Each end wall of a polypropylene filter basket has an opening that must pass water and hold back leaves and sand. With x along the robot from its centre and z up from the floor, its corners are (67, 80), (92, 80), (98, 104), (120, 120), (152, 120), (152, 164) and (67, 178) mm, rounded in that order to radii of 3, 3, 14, 20, 3, 3 and 3 mm. A bar crosses it from z 123 to 131. The flat wall continues at least 3.5 mm beyond the opening. Water flows from the basket outward, and pushes with 5 kPa when the filter is clogged. The opposite end wall is a mirror image. The owner hoses the filter clean for years. 80,000 pieces are needed a year.

I put the cloth on the inside of the wall, where the flow presses it against the frame. A looped polyester about 0.5 mm thick lets water through, holds debris in its loops and rinses clean.

The outline follows the opening and adds 3.5 mm all round for welding, which takes up all of the flat wall where it is narrowest. In the larger upper field, 5 kPa on about 3,400 mm² is 17 N. Spread over some 250 mm of edge, that is 0.07 N per mm, which the frame bears. The weld holds the pull along the cloth, which is greater: with a bulge of 2 mm over the field's full height of 47 mm, it is 0.005 × 47² / (8 × 2) = 0.7 N per mm. Over a width of 3.5 mm that is only 0.2 N/mm², so a narrow weld is enough, and the bar supports the middle.

The piece has no holes or folds and is die-cut from the roll. Turned over, the same outline fits the mirrored end, so one cutting die serves all four. Half the pieces are cut with the loops up and half with the loops down, so that the loops face into the basket at both ends.

The model, in CadQuery:

```python
"""End filter cloth, drawn flat.

X runs along the robot from its centre, Y up the wall from 66 mm above the floor, and Z through the cloth.
"""

import cadquery as cq

BASKET_Z = 66
CLOTH_T = 0.5
CLOTH_LAP = 4
END_SIEVE = [(67, 80, 3), (92, 80, 3), (98, 104, 14), (120, 120, 20), (152, 120, 3), (152, 164, 3), (67, 178, 3)]

end_pane = [(x, z - BASKET_Z, r) for x, z, r in END_SIEVE]
lap = CLOTH_LAP - 0.5

cloth = (
    cq.Workplane("XY")
    .polyline([(x, y) for x, y, r in end_pane])
    .close()
    .offset2D(lap, "intersection")
    .extrude(CLOTH_T)
)

# The outer corners widen with the lap; the two large inner ones tighten.
for x, y, r in end_pane:
    corner = cq.selectors.NearestToPointSelector((x, y, CLOTH_T / 2))
    cloth = cloth.edges("|Z").edges(corner).fillet(r - lap if r > 3 else r + lap)

result = cloth
```
